On each of a drone's eight motors, a clamp carries two folding propeller blades; 800 are needed a year. Taking the motor's axis and its top face as datum, the shaft's head stands 3 mm proud and 16 mm across, with four M4 threads round it at (±14, ±9). The blades pivot 37 mm to either side; each eye is 13 mm thick with a 12.2 mm bore, has a 1 mm washer on both faces and a 1.5 mm spring below, and must swing freely. A separate plate closes the top, held by an M6 screw over each pivot. At 4,000 rpm each blade pulls outward with 4.2 kN, and the pair lifts 255 N, in rain and spray.

The blades' pull decides the material. The 12 mm post hands it to the base and the top plate: as a beam 16.5 mm long, loaded 9 mm up, it bends by 17 N m, or about 110 MPa where it is tapped. Its foot bends the thin base as well, and the load returns at every flight, so the clamp is 7075-T6 and not 6061. Bare, this alloy pits in rain and spray, and cracks start from the pits, so the clamp is anodised after milling.

Posts and base are milled from one block, pilot and holes in the same set-up, which keeps the pivots true to the motor's axis.

The posts are 16.5 mm high: eye, two washers and spring. The M6 screws therefore seat the top plate on the posts and not on the blades, which stay free while the spring sets the friction.

The base is 4 mm thick and 30 mm wide. Beside the 16 mm pilot hole 56 mm² remain, 75 MPa even under the whole pull of one blade. Four 4.5 mm holes pass the motor's screws.

The part in build123d (millimetres):

```python
"""Blade clamp."""

from build123d import *

Z = Vector(0, 0, 1)
PITCH = {3: 0.5, 4: 0.7, 5: 0.8, 6: 1, 8: 1.25, 10: 1.5}
CLEAR = {3: 3.4, 4: 4.5, 5: 5.5, 6: 6.6, 8: 9}
PIN_LEAD_IN = 0.5


def four(x, y):
    return [(x, y), (-x, y), (-x, -y), (x, -y)]


BLADE_PIVOT = 37
CLAMP_W = 30
CLAMP_T = 4
CLAMP_SCREWS = four(14, 9)
PILOT_D, POST_D, POST_THREAD = 16, 12, 12.5
WASHER_T = 1
ROOT_T = 13
SPRING_H = 1.5  # a wave spring, pressed to half its free height, gives the friction
POST_H = SPRING_H + 2 * WASHER_T + ROOT_T  # the screw seats the upper plate on the post


def rod(at, along, d, length, mode=Mode.ADD):
    with Locations(Plane(origin=at, z_dir=along)):
        Cylinder(d / 2, length, align=(Align.CENTER, Align.CENTER, Align.MIN), mode=mode)


def hole(at, along, d, depth):
    rod(at, along, d, depth, Mode.SUBTRACT)


def tapped(at, along, m, depth):
    """A thread, and its core hole two pitches deeper."""
    hole(at, along, m, depth)
    hole(at, along, m - PITCH[m], depth + 2 * PITCH[m])


with BuildPart() as part:
    with BuildSketch():
        SlotCenterToCenter(2 * BLADE_PIVOT, CLAMP_W)
        Circle(PILOT_D / 2, mode=Mode.SUBTRACT)
        with Locations(*CLAMP_SCREWS):
            Circle(CLEAR[4] / 2, mode=Mode.SUBTRACT)
    extrude(amount=CLAMP_T)
    for x in (BLADE_PIVOT, -BLADE_PIVOT):
        rod((x, 0, CLAMP_T), Z, POST_D, POST_H)
    chamfer(edges().group_by(Axis.Z)[-1], PIN_LEAD_IN)
    for x in (BLADE_PIVOT, -BLADE_PIVOT):
        tapped((x, 0, CLAMP_T + POST_H), -Z, 6, POST_THREAD)

result = part.part
```
